This is the bottom of a 12 kg bench instrument's welded housing. Its rear bay holds mains parts, and tube fittings further forward may leak. x runs from the rear face, y from the centre plane, z from the bench.
- Side walls: inner faces at y = ±110.5. Front leg of the base: inner face at x = 604. The walls' rear flanges and their bends end at x = 6.
- Four stick-on feet, 20 mm across and 7 high, at x = 24 and 566, y = ±96.
- A kerb 15 high is welded on across the full width at x = 108.5 to 110.5; behind it must stay dry.
- Eight fittings hang over x = 133 to 152, ending near y = -90. A leak must run out long before it tops the kerb. So must anything that gets in under the rack, around x = 394.
- A partition's foot is held by M3 screws from above at x = 122, y = ±70.
- Two M4 earth studs stand at x = 60, y = -25 and 15.
- 150 a year.

The walls and the base already have the bends, so the floor can stay a flat laser-cut blank of 2 mm 5052-H32, 598 x 221 mm. It is welded between them and powder-coated with the housing, the earth points masked.

Its underside lies at z = 7, on the feet. Water is handled by plain holes. Three 10 mm drains lie in a row at x = 142.5, forward of the kerb, at y = -90, 0 and 90; the first is right under the fittings, and the other two serve if the bench slopes. A fourth at x = 394 empties the space under the rack. There is no hole behind the kerb except the two 4 mm ones that the earth studs fill.

The partition's screws get 4.2 mm holes for M3 clinch nuts pressed in from below, where the feet leave 7 mm of room.

The model, in CadQuery:

```python
"""Floor."""

import cadquery as cq

SHEET = 2
HALF = 112.5
INNER = HALF - SHEET
FOOT_H = 7
FLOOR_TOP = FOOT_H + SHEET
BASE_END = 606
WEEP_D = 10
WEEP_Y = (-90, 0, 90)
CLINCH_HOLE = {3: 4.2, 4: 5.4}
PORT_X = 142.5
EARTH_FLOOR = (60, -25)
EARTH_BOND = (60, 15)
RACK_X = 394
PARTITION_SCREW_X = 122
PARTITION_SCREW_Y = 70
SIDES = (-1, 1)

result = (
    cq.Workplane("XY", origin=(3 * SHEET, 0, FOOT_H))
    .box(BASE_END - 4 * SHEET, 2 * INNER, SHEET, centered=(False, True, False))
    .faces(">Z")
    .workplane(origin=(0, 0, FLOOR_TOP))
    .pushPoints([(PARTITION_SCREW_X, s * PARTITION_SCREW_Y) for s in SIDES])
    .hole(CLINCH_HOLE[3])
    .pushPoints([EARTH_FLOOR, EARTH_BOND])
    .hole(4)
    .pushPoints([(PORT_X, y) for y in WEEP_Y] + [(RACK_X, 0)])
    .hole(WEEP_D)  # drains
)
```
